A safety scanner has to look out over the corner of a driverless cart, as low as it can. Heights are from the top cover, distances inward from the corner's face.

- The scanner weighs 0.3 kg and is 78 mm high, window included. Its body reaches 45 mm behind its axis. It is held by its base with four M5 threads in a 56 x 52 mm pattern round its axis. The axis belongs 46 mm in.
- At least 260° of its 270° view must stay open.
- Its cable drops through a 20 mm hole in the cover, 80 mm in.
- The cover is 3 mm sheet and can take press-in nuts.
- A lifting deck comes down to 115 mm above the cover. Its frame comes lower still from 138 mm in.
- Someone may lean on the scanner: 200 N at its base.
- Indoors, 40 a year.

To look out low, the scanner hangs upside down from an arm 83 mm above the cover, which leaves its window 5 mm clear. One strip of 3 mm S235, 100 mm wide, makes foot, upright and arm with two bends. The top is at 86 mm, below the deck.

The upright must stand behind the scanner, in its blind sector. Its front face is 95 mm in, 49 mm from the axis, so its 100 mm width hides about 91°. That leaves 269° open, a loss of about half a degree at each edge of the view. The upright also passes the cable hole with 5 mm to spare.

The upright clears the scanner's back by 4 mm, because the bend above it needs room too. Its 3 mm inside radius starts 92 mm in, 1 mm behind the scanner's back edge, so the scanner's base lies flat on the arm. With the upright 2 mm closer, the bend would foul that edge by almost 0.2 mm.

The foot ends 134 mm in, short of the deck's frame. Two M5 screws, 70 mm apart, hold it to nuts in the cover. A 200 N push at the arm makes 200 x 83 = 16,600 N mm, or about 111 MPa in the upright, roughly half the yield point.

Laser cutting and folding need no tooling.

The part in CadQuery (millimetres):

```python
"""Scanner bracket."""

import cadquery as cq

BOTH = (-1, 1)
SKIN_T = 3
SCANNER_IN = 46
SCANNER_TOP = 83
BRACKET_W, BRACKET_BACK = 100, 98  # the upper bend starts 1 behind the scanner's back edge
BRACKET_SCREWS = [(s * 35, -118) for s in BOTH]
SCANNER_SCREWS = [(a * 28, -SCANNER_IN + b * 26) for a in BOTH for b in BOTH]
SCREW = {3: (3.4, 5.5, 2.5), 4: (4.5, 7, 3), 5: (5.5, 8.5, 4), 6: (6.6, 10, 5), 8: (9, 13, 6), 10: (11, 16, 8),
         12: (13.5, 18, 10), 16: (17.5, 24, 14), 20: (22, 30, 17)}

# The section of the sheet, bent at an inside radius of one thickness.
INNER_R, OUTER_R = SKIN_T, 2 * SKIN_T
FRONT = SKIN_T - BRACKET_BACK
TOP = SCANNER_TOP + SKIN_T

bracket = (
    cq.Workplane("YZ")
    .moveTo(-BRACKET_BACK - 36, 0)
    .lineTo(FRONT - OUTER_R, 0)
    .tangentArcPoint((OUTER_R, OUTER_R))
    .lineTo(FRONT, SCANNER_TOP - INNER_R)
    .tangentArcPoint((INNER_R, INNER_R))
    .lineTo(-2, SCANNER_TOP)
    .lineTo(-2, TOP)
    .lineTo(-BRACKET_BACK + OUTER_R, TOP)
    .tangentArcPoint((-OUTER_R, -OUTER_R))
    .lineTo(-BRACKET_BACK, SKIN_T + INNER_R)
    .tangentArcPoint((-INNER_R, -INNER_R))
    .lineTo(-BRACKET_BACK - 36, SKIN_T)
    .close()
    .extrude(BRACKET_W / 2, both=True)
    .copyWorkplane(cq.Workplane("XY", origin=(0, 0, TOP)))
    .pushPoints(BRACKET_SCREWS + SCANNER_SCREWS)
    .hole(SCREW[5][0])
)

result = bracket
```
